- Keeps a ratcheting blade from springing back while the hand relaxes.
- Datum: the pawl's pivot axis; x toward the blade bolt's side, y toward the hook. Blade bolt at (58, 22.5).
- Pivot: a sleeve, 8 mm outside and 17 mm long, between handle ears 17.8 mm apart.
- Blade: 2.5 mm thick, in the middle plane. Tooth tips at radius 52.5 from the bolt, gullets R1. Seated, the nose's centre lies at (31.6, −21.1). Load: 2.3 kN.
- A drive pawl 12 mm wide works in the same space, in the same plane, and must pass freely.
- Release: the top edge of the handle's back wall, at (−10.2, −2) when closed, swings clockwise. It should meet the pawl at 29° and have it clear of the teeth by 40°.
- Spring: 2.5 mm wire, its end parallel to the axis at (11.6, −4.4).
- Greased, some dirt. 40,000 a year.

Another pawl has to work in the same plane, so this one is a channel that straddles it: 12.6 mm inside leaves 0.3 mm a side, and 16.6 mm outside fits between the ears. It is blanked from 2 mm C45 and folded with a 3 mm inside radius. The eyes are reamed to 8.1 mm in line, then the piece is hardened, its nose ground, and zinc plated and baked.

The nose has a radius of 0.95 mm to seat in the R1 gullet. Two tails behind the eyes reach back and up to meet the handle's wall at 29°. The last 11° of handle travel turn the pawl with it and carry the nose more than 4 mm clear of the tooth tips.

A 3 mm hole in the cheeks takes the spring's end. The load meets the web at about 44°, so the web also bends the weak way between the cheeks; there is no reserve beyond 2.3 kN.

The part in OpenSCAD (millimetres):

```openscad
/*
Holding pawl.

The web lies on z = 0 and the nose ends at x = 0; the pivot axis runs along Y through HOLD_EYE.
Seen with X to the right and Z up, the pawl turns 10.5 degrees anticlockwise about that axis to its seat; X and Z from the axis are then the brief's x and y.
*/

$fn = 96;

SHEET = 2;
BEND_R = 3;
PAWL_STOCK = 50;
NOSE_R = 0.95;
RAKE = 60;
NOSE = [-NOSE_R, 1.5];  // its centre
HOLD_INSIDE = 12.6;
HOLD_WEB = 10;
HOLD_CHISEL = 45;
HOLD_RAKE_L = 27;
HOLD_EYE = [-28.2, 28];
HOLD_CHEEK = [[-24.3, 34.6, 7], [-34.6, 36.2, 1.5], [-37.5, 33.3, 1], [-34.9, 30.9, 1], [-35.4, 24.3, 6.5], [-HOLD_WEB, 9, 2]];
SLEEVE_D = 8;
HOLD_BORE = SLEEVE_D + 0.1;
HOOK_HOLE = [[-17.6, 21.6], 3];  // for the holding pawl spring

function polar(r, angle, about = [0, 0]) = about + r * [cos(angle), sin(angle)];

// The points of a polygon from its corners, each with a radius or none.
function rounded(corners) = [
    for (i = [0 : len(corners) - 1])
        let (
            n = len(corners),
            c = corners[i],
            p = [c.x, c.y],
            r = len(c) > 2 ? c[2] : 0,
            before = corners[(i + n - 1) % n],
            after = corners[(i + 1) % n],
            heading = atan2(c.y - before.y, c.x - before.x),
            turn = (atan2(after.y - c.y, after.x - c.x) - heading + 540) % 360 - 180,
            side = sign(turn),
            start = polar(-r * tan(abs(turn) / 2), heading, p),
            centre = polar(side * r, heading + 90, start),
            steps = ceil($fn * abs(turn) / 360)
        )
        each r == 0 ? [p] : [
            for (k = [0 : steps])
                polar(r, heading - side * 90 + turn * k / steps, centre)
        ]
];

// A prism from its corners, each with a radius or none, reaching depth to both sides.
module outline(corners, depth) {
    rotate([90, 0, 0])
        linear_extrude(height = 2 * depth, center = true)
            polygon(rounded(corners));
}

// The front corners of a pawl, seen from the side: heel, tip and top of the rake.
function nose(chisel, rake_length) =
    let (tip = polar(NOSE_R / sin((RAKE + chisel) / 2), (chisel - RAKE) / 2, NOSE))
    [
        [tip.x - tip.y / tan(chisel), 0, 0],
        [each tip, NOSE_R],
        [each polar(rake_length, 180 - RAKE, tip), 2]
    ];

inside = HOLD_INSIDE;
front = nose(HOLD_CHISEL, HOLD_RAKE_L);
cheek = HOLD_CHEEK;
holes = [[HOLD_EYE, HOLD_BORE], HOOK_HOLE];

// A section with its two lower corners rounded.
module trough(width, r) {
    polygon(rounded([
        [-width / 2, 0, r],
        [width / 2, 0, r],
        [width / 2, PAWL_STOCK],
        [-width / 2, PAWL_STOCK]
    ]));
}

module channel() {
    rotate([90, 0, 90])
        linear_extrude(height = 2 * PAWL_STOCK, center = true)
            difference() {
                trough(inside + 2 * SHEET, BEND_R + SHEET);
                translate([0, SHEET])
                    trough(inside, BEND_R);
            }
}

difference() {
    intersection() {
        channel();
        outline([[cheek[len(cheek) - 1].x, 0], each front, each cheek], inside);
    }
    for (hole = holes)
        translate([hole[0].x, 0, hole[0].y])
            rotate([90, 0, 0])
                cylinder(d = hole[1], h = 2 * inside, center = true);
}
```
